A tilting camera head on a toy quadcopter needs a front that closes it, keeps the lens module in and gives the camera a face. Measured forward from the head's front face, with the lens axis as centre, the opening is 10.6 mm wide and 10.2 mm high. The lens barrel is 7 mm across and ends at +1.25 mm; a collar of 8 mm on it ends at -0.65 mm, and the module must not slide forward. The head tilts in a bay that leaves 6.8 mm to each side of the axis, and the aircraft's belly is 7.7 mm above it. The lens should not touch a table laid against it. Quantity: 50,000 a year.

The collar gives me the means to hold the module. A spigot 0.6 mm deep enters the head's opening with 0.1 mm of play a side and ends 0.05 mm in front of the collar, so the module is trapped without a screw. The same spigot centres the piece while its cement sets.

The plate is 1 mm thick and moulded in ABS, which can be cemented. Its outline is a shield, 11.6 mm wide, so it stays inside the bay. It reaches 6 mm up, clear of the belly, and runs to a rounded point below, purely for looks. The outline's lower side corners lie 5.6 mm below the lens axis (the second point of `BEZEL`), so that the plate closes the head: it covers the opening's lower corners by 0.39 mm, or 0.26 mm when the spigot's play is taken up. With the side corners at 4.8 mm, the rounded plate would miss the opening's corners by 0.02 mm, and by up to 0.16 mm with the play, which would leave a pinhole at each.

The hole is 7.2 mm, 0.1 mm clear of the barrel all round. A raised ring about it stands 1.5 mm forward, 0.25 mm beyond the barrel's end, and takes the contact when the front meets a flat surface. The edges slope, so the piece leaves the mould easily.

CAD program (build123d, mm):

```python
"""Lens bezel. Shield-shaped; the origin lies on the head's front face, and it looks along +Z."""

import math
from build123d import *

HEAD_HALF = 6.5
HEAD_R = 6.3
BEZEL = [(0, -8.4), (5.8, -5.6), (5.8, 6)]  # rounded, it still covers the corners of the head's opening
LENS_D = 7  # M7 lens barrel


def across_x(points):
    """The points and their images at -x."""
    return [*points, *[(-x, y) for x, y in reversed(points) if x]]


def outline(points, inset=0, radius=0):
    """A flat face through the corners, drawn in by inset, its corners rounded."""
    corners = [Vector(*p) for p in points]
    if sum(a.cross(b).Z for a, b in zip(corners, corners[1:] + corners[:1])) < 0:
        corners.reverse()
    inward = [Vector(0, 0, 1).cross(b - a).normalized() for a, b in zip(corners, corners[1:] + corners[:1])]
    corners = [p + (m + n) * (inset / (1 + m.dot(n))) for p, m, n in zip(corners, inward[-1:] + inward[:-1], inward)]
    with BuildSketch() as sketch:
        Polygon(*corners, align=None)
        if radius:
            fillet(sketch.vertices(), radius)
    return sketch.face()


def panel(x0, x1, y0, y1, radius=0):
    return outline([(x0, y0), (x1, y0), (x1, y1), (x0, y1)], radius=radius)


def prism(face, z0, z1, taper=0):
    """The face at z0, drawn up or down to z1 and narrowing by the taper."""
    start = Plane((0, 0, z0), z_dir=(0, 0, z1 - z0))
    with BuildPart() as solid:
        extrude(Pos(0, 0, z0) * face, abs(z1 - z0), dir=start.z_dir)
        if taper:
            draft(solid.faces().sort_by(Axis.Z)[1:-1], start, taper)
    return solid.part


def post(x, y, z0, z1, d, taper=0):
    """A round post or hole of diameter d at z0, narrowing toward z1 by the taper."""
    height, end = abs(z1 - z0), Plane((x, y, z0), z_dir=(0, 0, z1 - z0))
    if taper:
        return Solid.make_cone(d / 2, d / 2 - height * math.tan(math.radians(taper)), height, end)
    return Solid.make_cylinder(d / 2, height, end)


with BuildPart() as bezel:
    add(prism(outline(across_x(BEZEL), radius=1.6), 0, 1, 8))
    add(post(0, 0, 1, 1.5, LENS_D + 2.6, 20))
    add(prism(panel(1.3 - HEAD_HALF, HEAD_HALF - 1.3, 1.3 - HEAD_R, HEAD_R - 1.3, radius=1), 0, -0.6))  # spigot
    Hole(LENS_D / 2 + 0.1)

result = bezel.part
```
